The front and back covers of our robot are formed in 3 mm ABS and meet edge to edge along the sides, 0.5 mm apart. Long edges like these spring in and out, and the step shows. I want small pieces behind the seam that keep both edges level.

Datum is the seam's middle on the covers' inside face. From there both walls fall away inward by 1.5 degrees. There are 20 stations on each side of the robot, 54 mm apart within each pair of covers, and the pieces belong to the front and the back cover in turn. The covers come together horizontally, front to back, and come off again for service, so a piece may be fixed to one cover only and must find its way behind the other. If someone presses one edge with 30 N, the other has to follow. 2,400 a year, so each must cost next to nothing.

At 2,400 a year the cheapest piece is one cut off a long strip, so all the shape goes into the section and the saw does the rest. I take ABS, because it bonds to the covers with the same solvent or glue and moves with them in heat.

The strip is 30 mm wide and 2.9 mm thick, half of it behind each cover. One half is bevelled to the wall's 1.5 degrees less 0.1 mm for glue, and is bonded over 15 × 50 mm. The other follows the opposite wall with up to 0.3 mm of play. Its last 5 mm thin down to 1 mm, so it slips behind the edge as the covers close.

Pieces 50 mm long leave 4 mm between stations. Under 30 N at 10 mm from the seam a piece sees about 4 MPa, so the covers flex long before the strip does.

CAD program (OpenSCAD, mm):

```openscad
// Lap strip.

$fn = 96;

DRAFT = 1.5; // of the covers' sides, from the seam
TAPER = tan(DRAFT);
LAP = [30, 50, 3];
LAP_BOND = 0.1;
LAP_PLAY = 0.3;

// One face is bonded to its own half, whose inside is x = 0; the other, with a lead-in, lies behind the other half.
module lap_section() {
    h = LAP[0] / 2;
    t = LAP[2];
    polygon([
        [-t, -h],
        [-LAP_BOND - h * TAPER, -h],
        [-LAP_BOND, 0],
        [-LAP_PLAY - (h - 5) * TAPER, h - 5],
        [1 - t, h],
        [-t, h]
    ]);
}

linear_extrude(height = LAP[1], center = true)
    lap_section();
```
